Chromatography columns of 25.4 mm outside diameter stand upright on the side of our machine. The user pushes them in and pulls them out with one hand, several times a day. This part grips the column; the column's end nut rests on top of it, so it also carries the weight, 1 kg at most.

It seats on a flat vertical face with one M4 thread, our datum. The screw's head is 8 mm across. The top of a support plate lies 19 mm below the thread; on the middle line its hollowed edge stands 8 mm out from the seat, and the column must pass clear of it. Solvent drips are normal. Two go on each machine, 500 a year.

Pushing in by hand means that the part itself must spring, so it is one strip of 301 spring steel, 14 x 0.6 mm, laser cut, formed over a mandrel and tumbled. Stainless stands the solvent.

The jaws have the column's own radius, 12.7 mm inside, but are formed 22 mm apart. A 25.4 mm column spreads each by 1.7 mm and is held with roughly 9 N a side. Its axis stands 33 mm from the seat, well clear of the plate below.

The throat is 13 mm at rest. To pass it, each arm bends 6 mm over a length of about 40, which gives 3 x 190,000 x 0.6 x 6 / (2 x 40²) = 640 MPa. Soft stainless would stay bent; spring temper returns. The tips flare outward to lead the column in, and their corners are rounded by 5 mm for fingers.

CAD program (CadQuery, mm):

```python
"""Column clip."""

import math

import cadquery as cq

Z = cq.Vector(0, 0, 1)
CLEAR = {2.9: 3.4, 3: 3.4, 4: 4.5, 5: 5.5, 6: 6.6}
CLIP_T, CLIP_H, CLIP_TIP = 0.6, 14, 5
CLIP_PATH = ((6.5, 98, 3), (18, -48, 3), (1, 80, 13), (1, -70, 3), (8, 0, 0))  # from the middle of the base: straight, then turn and radius


def make_column_clip(path=CLIP_PATH, t=CLIP_T):
    """The clip is open 22 and grips a column of 25.4 outside, which hangs on it by its end nut."""
    here, side, angle = cq.Vector(t / 2, 0, 0), cq.Vector(1, 0, 0), 0
    outer, inner = [here - side * (t / 2)], [here + side * (t / 2)]
    for straight, turn, radius in path:
        here = here + Z.cross(side) * straight
        outer.append(here - side * (t / 2))
        inner.append(here + side * (t / 2))
        if turn:
            bend = math.copysign(radius, turn)
            centre = here + side * bend
            angle += math.radians(turn)
            side = cq.Vector(math.cos(angle), -math.sin(angle), 0)
            here = centre - side * bend
            outer.append(here - side * (t / 2))
            inner.append(here + side * (t / 2))

    # half the strip: out along one face, across the tip and back along the other
    half = cq.Workplane("XY", origin=(0, 0, -CLIP_H / 2)).moveTo(outer[0].x, outer[0].y)
    for points in (outer, inner[::-1]):
        if points is not outer:
            half = half.lineTo(points[0].x, points[0].y)
        for i, p in enumerate(points[1:]):
            if i % 2:
                half = half.tangentArcPoint((p.x, p.y), relative=False)
            else:
                half = half.lineTo(p.x, p.y)
    half = half.close().extrude(CLIP_H)

    clip = half.union(half.mirror("XZ"))
    clip = (
        clip.edges()
        .filter(lambda e: e.Length() < 1.1 * t and e.Center().x > here.x - t)
        .fillet(CLIP_TIP)
    )
    return clip.cut(cq.Workplane("YZ").circle(CLEAR[4] / 2).extrude(t))


result = make_column_clip()
```
